Design the shaft of a drone's outrunner motor, which turns at up to 7,500 rpm and passes 33 N of lift from propeller to bearings. Heights are from the motor's mounting face. Two bearings of 6 mm bore sit at 2.5 to 7.5 mm and 18 to 23 mm; their inner rings must slide on the shaft. A spring washer, 8 mm outside and 1.2 mm high as fitted, rests on the upper one and pushes the shaft up with 15 N, so something at the lower end must bear on the lower ring. The rotor's cover has a 6.5 mm bore from 26.5 to 32.6 mm and must not turn or slip. The propeller, bore 6.05 mm, lies from 33 to 47 mm, under a 1.6 mm washer and an M6 lock nut 9.1 mm high that clamps with 2.1 kN. The yearly need is 1,600, for outdoor use.

Sliding bearing rings need a journal that keeps its size, so the shaft is 420 stainless, turned and then ground. The journal is 5.99 mm, which leaves 0.01 mm in the bearings.

An 8 mm collar from 24.2 to 26.5 mm does two jobs: the spring washer pushes on its underside, and the cover rests on its top, squeezed there by the propeller nut. Above it a 6.53 mm seat presses into the cover.

The shank is plain 6 mm up to 45 mm, so it centres the propeller. The M6 thread starts 2 mm below the hub's top, so the nut always clamps, and ends at 61 mm, 3.3 mm past the nut. Clamping stresses the thread to 2,100/20.1 = 104 MPa.

An M4 thread 7 mm deep in the foot takes a screw whose head bears on the lower ring. The tube left round it, 15.6 mm², carries 48 N of lift and preload at 3 MPa.

The part in build123d (millimetres):

```python
"""Motor shaft. Journal, collar, press seat for the cover, propeller seat and M6 thread; M4 in its foot."""

from build123d import *

LEAD_IN = 0.3
RING_TOP = 26.5
SEAT_Z = 33
SEAT_RELIEF = (11, 0.4)
STATOR_Z = 8
STATOR_L = 15
BEARING_BORE = 6
LOWER_BEARING_Z = 2.5
TUBE_TOP = STATOR_Z + STATOR_L
SHAFT_D = 6
SHAFT_TOP = 61
SHAFT_CENTRE = (2.5, 2.17)
COLLAR_D, HUB_BORE, HUB_PRESS = 8, 6.5, 0.03
END_SCREW, END_CORE, END_THREAD, END_DRILL = 4, 3.3, 7, 9  # M4
SHAFT_Z = LOWER_BEARING_Z  # the end screw's head seats on the shaft and carries the lift into the lower bearing
JOURNAL_D, WAVE_H = BEARING_BORE - 0.01, 1.2  # the inner rings slide on it, and a wave washer under the collar preloads them
COLLAR_Z = TUBE_TOP + WAVE_H


def lathed(profile):
    """A solid of revolution about z through points (radius, z)."""
    with BuildPart(mode=Mode.PRIVATE) as body:
        with BuildSketch(Plane.XZ):
            Polygon(*profile, align=None)
        revolve(axis=Axis.Z)
    return body.part


r, journal, seat, seat_top = SHAFT_D / 2, JOURNAL_D / 2, (HUB_BORE + HUB_PRESS) / 2, SEAT_Z - SEAT_RELIEF[1]
centre, deep = SHAFT_CENTRE[0] / 2, SHAFT_CENTRE[1]
with BuildPart() as shaft:
    add(lathed([(END_SCREW / 2, SHAFT_Z), (journal - LEAD_IN, SHAFT_Z), (journal, SHAFT_Z + LEAD_IN), (journal, COLLAR_Z), (COLLAR_D / 2, COLLAR_Z), (COLLAR_D / 2, RING_TOP),
                (seat, RING_TOP), (seat, seat_top - 0.8), (r, seat_top), (r, SHAFT_TOP - 0.7), (r - 0.7, SHAFT_TOP), (centre, SHAFT_TOP), (0, SHAFT_TOP - deep),
                (0, SHAFT_Z + END_DRILL + 0.3 * END_CORE), (END_CORE / 2, SHAFT_Z + END_DRILL), (END_CORE / 2, SHAFT_Z + END_THREAD), (END_SCREW / 2, SHAFT_Z + END_THREAD)]))

result = shaft.part
```
